We need the floor of a square fluorometer cell, 5,000 a year. Take heights from the instrument holder's floor, on which the part rests, and widths from the cell's upright axis.

Two upright windows stand on your upper face. They are 10 mm wide, with inner faces 5 mm and outer faces 6.25 mm from the axis. Two more windows close the other two sides; their inner faces are also 5 mm from the axis, and they run down to the holder's floor. All four are 1.25 mm thick fused silica. The sides that the second pair covers are lapped flat together with the standing windows.

The chamber is 10 x 10 mm and ends at a ceiling 40 mm up. It must hold 3.8 mL. The lowest light beam reaches down to 4.5 mm. Inside are water, ethanol, acetone or hexane, at 5 to 60 °C and up to 0.09 MPa.

The chamber volume sets the thickness. 3.8 mL in a 10 x 10 mm section needs 38 mm of height, so the floor can be 2 mm thick at most. I take 1.25 mm, the same sheet as the windows, which gives 3.875 mL and keeps the floor well below the beam.

The material is fused silica like its neighbours, because a glass that expands differently would crack the seams on cooling. The plate is diced from sheet and its upper face lapped and polished before fusing.

In plan it is 12.5 x 10 mm. It runs right under both standing windows, so no edge has to fit between other parts, and its two long sides can be lapped together with theirs. The two exposed bottom edges, each 10 mm long, get a 0.2 mm bevel against chipping. The other two bottom edges stay sharp because the covering windows lie against them.

The part in build123d (millimetres):

```python
"""Base. The cell's floor: it runs under both standing windows, so none of its edges has to fit between others."""

from build123d import *

SIDE = 12.5
PATH = 10  # both light paths
WALL = (SIDE - PATH) / 2
BASE_T = WALL  # leaves a chamber of 3.9 mL, where 3.8 mL is needed
BEVEL = 0.2  # on the two exposed bottom edges, against chipping

with BuildPart() as base:
    with BuildSketch():
        Rectangle(SIDE, PATH)
    extrude(amount=BASE_T)
    chamfer(base.edges().group_by(Axis.Z)[0].filter_by(Axis.Y), BEVEL)

result = base.part
```
